This is the front half of a robot's head shell, painted, 150 a year. With x left, y back and z up from the head's centre, it fixes to a metal frame whose face is at y = −72, by four M4 at x = ±25, z = −50 and 58, and meets the rear half at y = 0, where M3 screws arrive from behind at (±78, −78) and (±97, 57) in x and z. A 2 mm gloss visor, 200 mm wide from z = −49 to 55, must lie flush in the face; flat ear lights sit at x = ±112, a cap about 260 mm wide inside covers the top, and below, the shell nods 15° each way round an upright 30 mm spindle and over a bowl of 112 mm radius. Between the stops, the frame's clutch limits the nodding torque to 2 N m, and the clutch of the spindle, which also turns the head, limits the turning torque to 4 N m.

A flush visor needs an exact ledge, and eight screws need bosses behind a clean face. Formed sheet gives neither, so this half is injection-moulded in ABS with a 2.5 mm wall and then painted.

The visor lies in a pocket 2.1 mm deep, its own thickness and a glue line, on a ledge 6.5 mm wide. The wall is thickened behind the ledge, since the pocket would leave almost nothing. The pocket's edge also crosses the lower two M4 insert holes, and would leave only 0.4 mm over them if they ran on to 2.5 mm under the skin. So all four end 4.5 mm under the skin, which leaves 2.4 mm.

Four 11 mm bosses reach back to the frame and take M4 heat-set inserts. Four 8 mm bosses end at the seam, with M3 inserts. All taper by 0.6° so that they release. At 2 N m over the 108 mm between the frame's screw rows, the bosses carry only 19 N a row. Turning loads them more: 4 N m over the 50 mm between the screws' columns is 80 N a side, or 40 N a boss, which is still little for an M4 insert. At the stops no clutch gives way: a visitor's 100 N sideways on the back of the head, 203 mm behind the frame's face, is 20 N m there, or about 200 N a boss. An M4 insert in ABS holds several times that.

The neck opening is 100 mm across. The spindle's edge moves to about 43 mm from the middle at full nod, so it stays clear. The top is left open under the cap, and its edge slopes by 3.5° so that the mould's halves can shut there.

The part in CadQuery (millimetres):

```python
"""Head front."""

import math
import cadquery as cq

SIDES = (1, -1)


def sin(degrees):
    return math.sin(math.radians(degrees))


def cos(degrees):
    return math.cos(math.radians(degrees))


def tan(degrees):
    return math.tan(math.radians(degrees))


def polar(radius, degrees):
    return radius * cos(degrees), radius * sin(degrees)


def grid(wide, long, x=0, y=0):
    """The corners of a hole pattern; a pattern without width or length is a pair."""
    return sorted({(x + i * wide / 2, y + j * long / 2) for i in SIDES for j in SIDES})


INSERT_HOLE = {3: 4, 4: 5.6}  # for heat-set inserts
BOND = 0.1  # glue line
MOULD_DRAFT = 1
BOSS_DRAFT = 0.6
SHUT_OFF = 3.5
HEAD_Z = 1424
HEAD_HALF, HEAD_FULL, HEAD_FULL_UP, HEAD_WALL, HEAD_TOP = (126, 131, 112), 2.4, 2.15, 2.5, 68
HEAD_OPENING_D = 100
VISOR = [(100, -49, 16), (100, 55, 20)]  # x, z, radius; the same on both sides
VISOR_Y = -86
VISOR_SPLAY = 18
EAR_X = 112
FRAME_TOP = 1242
PAN_FLANGE_Z = 103
YOKE_Z = FRAME_TOP + PAN_FLANGE_Z - HEAD_Z
HEAD_FRAME_Y = -72
HEAD_FRAME_SCREWS = grid(50, 108, 0, 4)
HEAD_SCREWS = grid(156, 0, 0, -78) + grid(194, 0, 0, 57)
HEAD_BOSS_D = 8
FRAME_BOSS_D = 11
VISOR_T = 2
VISOR_LEDGE = 6.5


def oval(half_w, half_l, full, z, count=48):
    """Points round a superellipse, from the back."""
    points = []
    for k in range(count):
        turn = 90 + 360 * k / count
        turn += 6 * sin(4 * turn)
        r = (abs(cos(turn)) ** full + abs(sin(turn)) ** full) ** (-1 / full)
        points.append(cq.Vector(half_w * r * cos(turn), half_l * r * sin(turn), z))
    return points


def closed_curve(points):
    edge = cq.Edge.makeSpline(points, periodic=True, parameters=list(range(len(points) + 1)))
    return cq.Wire.assembleEdges([edge])


def head_body(wall=0):
    wide, long, high = (half - wall for half in HEAD_HALF)
    rings = []
    for latitude in range(-78, 55, 12):
        r = (cos(latitude) ** HEAD_FULL_UP + abs(sin(latitude)) ** HEAD_FULL_UP) ** (-1 / HEAD_FULL_UP)
        rings.append(oval(wide * r * cos(latitude), long * r * cos(latitude), HEAD_FULL, high * r * sin(latitude), 32))
    return cq.Workplane(obj=cq.Solid.makeLoft([closed_curve(ring) for ring in rings]))


def cones(y, points, d, draft=BOSS_DRAFT):
    """Moulded bosses or holes, which run forward and widen by their draft from d at y."""
    length = HEAD_HALF[1]
    cone = cq.Solid.makeCone(d / 2, d / 2 + length * tan(draft), length)
    return cq.Workplane("XZ", origin=(0, y, 0)).pushPoints(points).eachpoint(lambda loc: cone.moved(loc), True)


def visor_prism(inset=0):
    """The visor's outline, drawn out through the face with the mould's draft."""
    (x, low, low_r), (_, high, high_r) = VISOR
    ends = []
    for ahead in (-50, 50):
        inward = inset - ahead * tan(MOULD_DRAFT)
        w = x + ahead * tan(VISOR_SPLAY) - inward
        z0, r0 = low + inward, low_r - inward
        z1, r1 = high - inward, high_r - inward
        outline = (
            cq.Workplane("XZ", origin=(0, VISOR_Y - ahead, 0))
            .moveTo(-w + r0, z0)
            .lineTo(w - r0, z0)
            .tangentArcPoint((r0, r0))
            .lineTo(w, z1 - r1)
            .tangentArcPoint((-r1, r1))
            .lineTo(-w + r1, z1)
            .tangentArcPoint((-r1, -r1))
            .lineTo(-w, z0 + r0)
            .tangentArcPoint((r0, -r0))
            .close()
        )
        ends.append(outline.val())
    return cq.Workplane(obj=cq.Solid.makeLoft(ends, True))


def head_half(wall):
    """The front half of the head with its drafted ear flats, a wall inside the skin."""
    w, long, bottom = EAR_X - wall, 2 * HEAD_HALF[1], -2 * HEAD_HALF[2]
    front_w = w - long * tan(MOULD_DRAFT)
    top = HEAD_TOP - 0.1
    side = (
        cq.Workplane("YZ")
        .polyline([(0, top), (-long, top - long * tan(SHUT_OFF)), (-long, bottom), (0, bottom)])
        .close()
        .extrude(HEAD_HALF[0], both=True)
    )
    return (
        cq.Workplane("XY", origin=(0, 0, HEAD_TOP))
        .polyline([(w, 0), (-w, 0), (-front_w, -long), (front_w, -long)])
        .close()
        .extrude(-3 * HEAD_HALF[2])
        .intersect(side)
        .intersect(head_body(wall))
    )


def neck_hole():
    """A round hole that the head's seam halves. It leans there by twice the angle at which the mould's halves shut."""
    r = HEAD_OPENING_D / 2
    x, y = polar(r, 2 * SHUT_OFF)
    tip = r / cos(2 * SHUT_OFF)
    z0 = -2 * HEAD_HALF[2]
    return (
        cq.Workplane("XY", origin=(0, 0, z0))
        .moveTo(x, y)
        .threePointArc((0, r), (-x, y))
        .lineTo(-tip, 0)
        .lineTo(-x, -y)
        .threePointArc((0, -r), (x, -y))
        .lineTo(tip, 0)
        .close()
        .extrude(YOKE_Z - z0)
    )


# for the head frame and the rear half
bosses = head_half(HEAD_WALL / 2).intersect(
    cones(HEAD_FRAME_Y, HEAD_FRAME_SCREWS, FRAME_BOSS_D).add(cones(0, HEAD_SCREWS, HEAD_BOSS_D))
)
# for M4 inserts; they end well behind the visor's pocket
frame_pins = head_half(VISOR_T + HEAD_WALL).intersect(
    cones(HEAD_FRAME_Y, HEAD_FRAME_SCREWS, INSERT_HOLE[4] + 0.1, -BOSS_DRAFT)
)
# for M3 inserts
core_pins = head_half(HEAD_WALL).intersect(cones(0, HEAD_SCREWS, INSERT_HOLE[3] + 0.1, -BOSS_DRAFT))
ledge = visor_prism(-3).intersect(head_body(HEAD_WALL / 3)).cut(head_body(VISOR_T + HEAD_WALL))

shell = (
    head_half(0)
    .cut(head_half(HEAD_WALL))
    .union(bosses)
    .union(ledge)
    .cut(visor_prism().cut(head_body(VISOR_T + BOND)))
    .cut(visor_prism(VISOR_LEDGE))
    .cut(neck_hole())
    .cut(frame_pins)
    .cut(core_pins)
)

result = shell
```
